- Guides the upper edge of the tape on a cassette reel; the user looks through it at the pack.
- Datum: the reel's axis and the top of the hub's rim, z 0.
- Hub: recess 23.2 mm across and 1 mm deep. In it stands a pointed ridge, radii 10.6 to 11.5 at its foot, with its crest at z -0.3. A 1.6 mm dowel 6 mm off the axis rises to z 0.8.
- Wear button: 3.6 mm across, rises through the centre; its 5.6 mm collar ends at z -0.2 and must stay trapped.
- Leader clamp, 13.2 mm wide over its barbs and 4.5 mm deep: fitted after this piece is welded on. It comes down through this piece on the dowel's side, 14.9 to 19.4 mm from the axis, and is then pressed inward into a 12.4 mm wide channel, which interrupts the hub's rim and ridge. Seated, its top is at z -0.8.
- Tape pack below, up to radius 40.9.
- A second reel turns 90 mm away; the case wall is at radius 45.7; ribs above at z 2.7 stop the reel after 1.8 mm of lift.
- Needed: 20 million a year.

The pack must be visible through this piece, so it is clear SAN, injection moulded in a polished tool.

It is a flat disc 0.9 mm thick, which leaves the 1.8 mm of lift below the ribs. At 89 mm across it covers the full pack by 3.6 mm and leaves 1 mm to an equal flange on the next reel.

A spigot ring of 23 mm outside diameter and 0.6 mm depth centres it in the hub. The ridge stands 0.3 mm into that ring and melts during ultrasonic welding. A 1.8 mm hole over the dowel sets its angle. The 3.8 mm centre hole passes the button but holds its collar.

Two rings of three openings, 15.5 mm wide, save about 0.9 g. The gate is beside the centre hole, so that the melt runs out along the spokes between them. The inner opening on the dowel's side must stay where it is: the leader clamp goes in through it, with 1.1 mm to spare on each side.

The model, in OpenSCAD:

```openscad
// Upper flange.

$fn = 192;

FIT = 0.1;
RIM_R = 11.6;
FLANGE_R = 44.5;
OPENINGS = [[11.5, 21.5], [26, 37]];
OPENING_W = 15.5;
OPENING_R = 1.5;
SPOKES = 3;
FLANGE_T = 0.9;
FLANGE_SPIGOT = 0.6;
DOWEL = [6, 0];
DOWEL_D = 1.6;
BUTTON_D = 3.6;

// A rounded opening on +x, between two radii.
module opening(inner, outer) {
    y = OPENING_W / 2 - OPENING_R;
    offset(r = OPENING_R)
        intersection() {
            difference() {
                circle(r = outer - OPENING_R);
                circle(r = inner + OPENING_R);
            }
            translate([0, -y])
                square([outer, 2 * y]);
        }
}

// The ring by which the upper flange is centred in the hub and welded to it.
// It runs up through the flange.
module spigot() {
    translate([0, 0, -FLANGE_SPIGOT])
        linear_extrude(FLANGE_SPIGOT + FLANGE_T)
            difference() {
                circle(r = RIM_R - FIT);
                circle(r = RIM_R - FIT - FLANGE_T);
            }
}

module flange() {
    linear_extrude(FLANGE_T)
        difference() {
            circle(r = FLANGE_R);
            circle(r = BUTTON_D / 2 + FIT);
            translate(DOWEL)
                circle(r = DOWEL_D / 2 + FIT);
            for (o = OPENINGS, i = [0 : SPOKES - 1])
                rotate(i * 360 / SPOKES)
                    opening(o[0], o[1]);
        }
}

union() {
    flange();
    spigot();
}
```
